This part cushions three fingers, each up to 15 mm across, inside the hard polypropylene loop of a scissor handle. With x measured from the scissors' pivot and z = 0 at mid-thickness, the loop's kidney-shaped inner wall is about 64 mm long and 29 mm across, from x = -50 to -114. Its faces lie at z = ±3.9 at the near end and ±4.3 at the far end. A rib 4 mm thick runs round the wall at mid-thickness and stands 1.7 to 2.5 mm inward. The fingers pull with up to 150 N, must not feel the loop's hard rim, and must not work the cushion loose, even when wet. The quantity is 500,000 a year.

Soft and non-slip when wet points to a thermoplastic elastomer. Moulded straight into the loop as a second shot, it bonds to the polypropylene and needs no glue.

It fills the room on both sides of the rib, so it is keyed against being pushed out of either face. Over the middle of the rib, 1.6 to 2.3 mm of soft material remains.

The opening is 55 x 21 mm at mid-thickness, enough for three fingers abreast. From there it flares toward both faces in a convex curve, which spreads the pull and leaves no undercut in the mould.

At each face the ring swells 0.3 mm above the hard loop, so skin meets the soft bead before the rim.

The model, in FreeCAD:

```python
"""Finger ring."""

import math

import FreeCAD as App
import Part
from FreeCAD import Vector

FINGER = dict(
    opening=[(-80, -1.5, 4), (-90, 0.7, 4), (-97, 2.8, 3.9), (-102, 4.1, 4.2), (-106, 3.2, 4.9), (-109.1, -3, 5),
             (-106.4, -10, 4.5), (-98, -15.9, 4), (-86, -19.9, 3.8), (-72, -21.2, 3.9), (-61, -19.3, 3.8), (-53.9, -12, 3.5),
             (-55.5, -5.5, 3.7), (-61, -3.6, 4), (-69, -3.1, 4.1)],
    rib=0.5,  # the rib's depth, as a share of the ring's width
)
HALF_T, TAPER = 3.6, 0.006  # half the thickness at the pivot, and its growth toward the loops
RIB_T, RIB_SLOPE, SEAT_DRAFT = 4, 0.4, 0.15  # a rib stiffens each loop and keys the ring; its flanks rise to its root
PROUD, BEAD_W = 0.3, 0.75  # a ring swells so far above its loop
RING_CROWN = [(0, 0), (0.3, 0.03), (0.6, 0.12), (0.82, 0.28), (0.95, 0.48), (1, 0.66)]  # shares of height and of width


def level(share, more=0):
    """The plane at that share of a handle's half thickness, and so much more."""
    tilt = math.degrees(math.atan(share * TAPER))
    return App.Placement(Vector(0, 0, share * HALF_T + more), App.Rotation(Vector(0, 1, 0), tilt))


def spline(points, knots, tangent):
    """The cubic spline through the points at those knots, with the same end derivative at both ends."""
    n = len(points)
    h = [0.0] + [b - a for a, b in zip(knots, knots[1:])] + [0.0]

    # Each inner point weighs three neighbouring poles: eliminate forward, then substitute back
    r, q = points[0] + tangent * (h[1] / 3), 0.0
    steps = [(r, q)]
    for i in range(1, n - 1):
        before = h[i + 1] ** 2 / (h[i - 1] + h[i] + h[i + 1])
        after = h[i] ** 2 / (h[i] + h[i + 1] + h[i + 2])
        span = h[i] + h[i + 1]
        pivot = span - before - after - before * q
        r = (points[i] * span - r * before) * (1 / pivot)
        q = after / pivot
        steps.append((r, q))
    poles = [points[-1], points[-1] - tangent * (h[n - 1] / 3)]
    for r, q in reversed(steps):
        poles.append(r - poles[-1] * q)
    poles.append(points[0])
    poles.reverse()

    curve = Part.BSplineCurve()
    curve.buildFromPolesMultsKnots(poles, [4] + [1] * (n - 2) + [4], knots, False, 3)
    return curve.toShape()


def contour(rows, share, more=0):
    """The closed curve through the rows, moved outward by that share of each row's width, and so much more."""
    rows = rows + rows[:1]
    points = [Vector(x, y, 0) for x, y, _ in rows]
    knots = [0.0]
    for a, b in zip(points, points[1:]):
        knots.append(knots[-1] + (b - a).Length)
    seam = (points[1] - points[-2]).normalize()
    curve = spline(points, knots, seam)
    moved = []
    for point, knot, row in zip(points, knots, rows):
        along = curve.tangentAt(knot)
        moved.append(point + Vector(along.y, -along.x, 0) * (share * row[2] + more))
    return spline(moved, knots, seam)


def loop_loft(shape, sections, ruled=False):
    """A solid through contours of a loop's opening, each given as (plane, share, more)."""
    wires = []
    for plane, share, more in sections:
        edge = contour(shape["opening"], share, more)
        edge.Placement = plane
        wires.append(Part.Wire([edge]))
    return Part.makeLoft(wires, True, ruled, False, 8)


def seat(shape):
    """Front half of the room in a loop: a drafted wall with the rib at its foot."""
    return loop_loft(shape, [(level(0), 1 - shape["rib"], -SEAT_DRAFT), (level(0, RIB_T / 2), 1 - shape["rib"], 0),
                             (level(0, RIB_T / 2 + RIB_SLOPE), 1, -SEAT_DRAFT), (level(1), 1, 0)], ruled=True)


def bead(shape):
    """What a ring has above its loop."""
    return loop_loft(shape, [(level(1), 1, 0), (level(1, 0.7 * PROUD), 1, -BEAD_W / 2), (level(1, PROUD), 1, -BEAD_W)])


def opening(shape):
    """Front half of the finger hole, flaring toward the face."""
    return loop_loft(shape, [(level(rise, rise * PROUD), share, 0) for rise, share in RING_CROWN])


shape = FINGER

half = seat(shape).fuse(bead(shape)).cut(opening(shape))
result = half.fuse(half.mirror(Vector(0, 0, 0), Vector(0, 0, 1)))
Part.show(result)
```
